Two 3.5 mm motor cables enter a robot's wrist through a hollow steel trunnion that stands still while the wrist turns through 235° at up to 225°/s; something must turn with the wrist and keep them off the steel. In the wrist, a Ø35.5 seat ends on a ledge with a Ø33.5 opening. Counted outward from this ledge, a bearing and the trunnion begin at 2 mm, the trunnion's Ø19 bore ends at 24, and a cover closes the space at 38. Between 24.7 and 31.7 mm the cables, one on top of the other, must leave sideways into a flat spiral. Each cable has a plug of 9.8 x 6.9 mm on its end, and the plugs must first pass through, one at a time. The part should also keep dust out of the motor's room, it gets no grease, and 300 a year are wanted.

Acetal slides on steel without grease and won't cut a cable's jacket, so the guide is turned from acetal rod, with one milled slot.

It is a thin tube with a foot. The foot is 0.08 mm larger than its seat and is pressed in, so it turns with the wrist and shuts the opening round the tube. The tube's bore stays open, but only to the space under the cover. At 1.7 mm thick it stays 0.3 mm below the bearing.

The tube is Ø18.5, which leaves 0.25 mm all round in the trunnion. Its Ø14.5 bore lets a plug pass beside the other cable: with the plug's broad side against the wall, 5.7 mm stays free across from it. The bore has a 1.5 mm bevel at the inner mouth, where the cables bend into the wrist.

At 36 mm long it stands 12 mm out of the trunnion. There a slot 4.5 mm wide and 12 deep lets out the two stacked cables, which need 7 mm. The slot is open at the end, so they can be laid in sideways after their plugs have passed.

The tube's length keeps them in. A tube of 32.5 mm would reach past both cables, but it would end 5.5 mm short of the cover, and a bent 3.5 mm cable could spring out through that gap. At 36 mm the gap is 2 mm. The slot's edges are rounded to 0.5 mm, because the cables bend over them.

CAD program (FreeCAD, mm):

```python
"""Cable guide."""

import FreeCAD as App
import Part
from FreeCAD import Vector

LEAD_IN = 0.5

GUIDE_D, GUIDE_BORE, GUIDE_L, GUIDE_FOOT, GUIDE_SLOT = 18.5, 14.5, 36, (35.5, 1.7), (4.5, 12)  # ends 2 under the cover, so that no cable springs out
GUIDE_PRESS, SLOT_ROUND = 0.08, 0.5


def spin(section, side=1):
    """Revolves the half section (radius, height) about z, from +x (side 1) or -x (side -1)."""
    points = [Vector(side * r, 0, z) for r, z in section]
    face = Part.Face(Part.makePolygon(points + points[:1]))
    return face.revolve(Vector(0, 0, 0), Vector(0, 0, 1), 360)


def turned(outside, inside, side=1):
    """Revolves a ring from the (radius, z) corners of its outside and of its bore, each listed upward."""
    return spin(outside + inside[::-1], side)


def edge(r, z, across, along, size=LEAD_IN):
    """A chamfered corner as two points, in rising z. across: -1 on an outside, 1 in a bore; along: 1 on a lower end, -1 on an upper."""
    return [(r + across * size, z), (r, z + along * size)][::along]


def low_edge(d, z, size=LEAD_IN):
    return edge(d / 2, z, -1, 1, size)


def high_edge(d, z, size=LEAD_IN):
    return edge(d / 2, z, -1, -1, size)


def low_mouth(d, z, size=LEAD_IN):
    return edge(d / 2, z, 1, 1, size)


def high_mouth(d, z, size=LEAD_IN):
    return edge(d / 2, z, 1, -1, size)


def slot(d, x, bottom, top):
    """A face across x, round at the bottom and square at the top."""
    r = d / 2
    left, right = Vector(x, -r, bottom + r), Vector(x, r, bottom + r)
    arc = Part.Arc(left, Vector(x, 0, bottom), right).toShape()
    sides = Part.makePolygon([right, Vector(x, r, top), Vector(x, -r, top), left])
    return Part.Face(Part.Wire([arc] + sides.Edges))


GUIDE_SECTION = ([*low_edge(GUIDE_FOOT[0] + GUIDE_PRESS, 0, 0.3), ((GUIDE_FOOT[0] + GUIDE_PRESS) / 2, GUIDE_FOOT[1]), (GUIDE_D / 2, GUIDE_FOOT[1]), (GUIDE_D / 2, GUIDE_L)],
                 [*low_mouth(GUIDE_BORE, 0, 1.5), (GUIDE_BORE / 2, GUIDE_L)])
# What the bevels at the tube's end take off, drawn 1 beyond the metal
END_BEVELS = [[*high_edge(GUIDE_D + 2, GUIDE_L + 1, LEAD_IN + 2), (GUIDE_D / 2 + 1, GUIDE_L + 1)],
              [*high_mouth(GUIDE_BORE - 2, GUIDE_L + 1, LEAD_IN + 2), (GUIDE_BORE / 2 - 1, GUIDE_L + 1)]]
GUIDE_WAY = slot(GUIDE_SLOT[0], 1, GUIDE_L - GUIDE_SLOT[1], GUIDE_L + 1)  # open at the end, so that the plugs pass first

guide = turned(*GUIDE_SECTION, side=-1)  # the surfaces' seam lies opposite the slot
guide = guide.cut(GUIDE_WAY.extrude(Vector(GUIDE_D / 2, 0, 0)))
rims = [e for e in guide.Edges
        if GUIDE_L - GUIDE_SLOT[1] - 0.1 < e.CenterOfMass.z < GUIDE_L - 1 and e.BoundBox.ZLength > 1]
guide = guide.makeFillet(SLOT_ROUND, rims)  # the cables bend over the slot's edges, outside and in the bore
for bevel in END_BEVELS:
    guide = guide.cut(spin(bevel))

result = guide
Part.show(result)
```
